- A solar connector's nylon barrel has a bore of 6.54 mm at its open tip, narrowing evenly to 6.48 mm at 3.3 mm depth, with a live contact sleeve inside. The sleeve's rim starts 3.5 mm behind the tip.
- This part keeps rods and tools thicker than 5 mm off that rim.
- A 4 mm contact pin must still pass freely each time the connector is plugged in.
- It is fitted from the tip, after moulding, and must stay in for good. The barrel's wall there is only 0.73 mm thick.
- It may not stand out beyond the tip, because the barrel enters a closely fitting plug.
- Outdoor temperatures, 500 V DC, self-extinguishing material.
- 80,000 a year.

The bore cannot simply be moulded narrower at the tip, because the core that forms it leaves that way. A separate ring closes it afterwards.

I press it in: 6.62 mm outside in a 6.54 mm bore, 0.08 mm tight. That is 1.2 per cent of the diameter, shared between ring and barrel, so the thin wall stretches without splitting. The ring's outside narrows inward by 0.06 mm, as the bore does, so it grips along its whole length. Making the ring of PA6 V0, like the barrel, lets both swell and shrink together. Nylon held under strain relaxes, so the grip fades over the years: at a creep modulus of about 300 MPa, some 0.5 MPa is left on 64 mm², which at a friction of 0.3 holds about 9 N. That is enough, as the pin passes freely and a tool can only push the ring inward.

The hole is 4.3 mm, which gives the pin 0.15 mm all round and stops anything thicker. At the outer face it flares by 0.3 mm to lead the pin in. The ring is 3.3 mm long, so when flush with the tip it ends 0.2 mm short of the sleeve. The edge that enters first is reduced by 0.2 mm to start the press. It moulds on a plain core, parted at its outer face.

The model, in CadQuery:

```python
"""Pin guide. Narrows the barrel's mouth in front of the live sleeve; 0.08 tight, and of the barrel's own nylon."""

import cadquery as cq

BARREL_BORE = 6.54
GUIDE_BORE = 4.3
GUIDE_L = 3.3


def turned(points):
    """An outline of (radius, z) revolved about z."""
    return cq.Workplane("XZ").polyline(points).close().revolve(360, (0, 0), (0, 1))


r, bore = BARREL_BORE / 2 + 0.04, GUIDE_BORE / 2
ring = turned([(bore + 0.3, 0), (r, 0), (r - 0.03, GUIDE_L - 0.2), (r - 0.2, GUIDE_L), (bore, GUIDE_L), (bore + 0.03, 0.3)])

result = ring
```
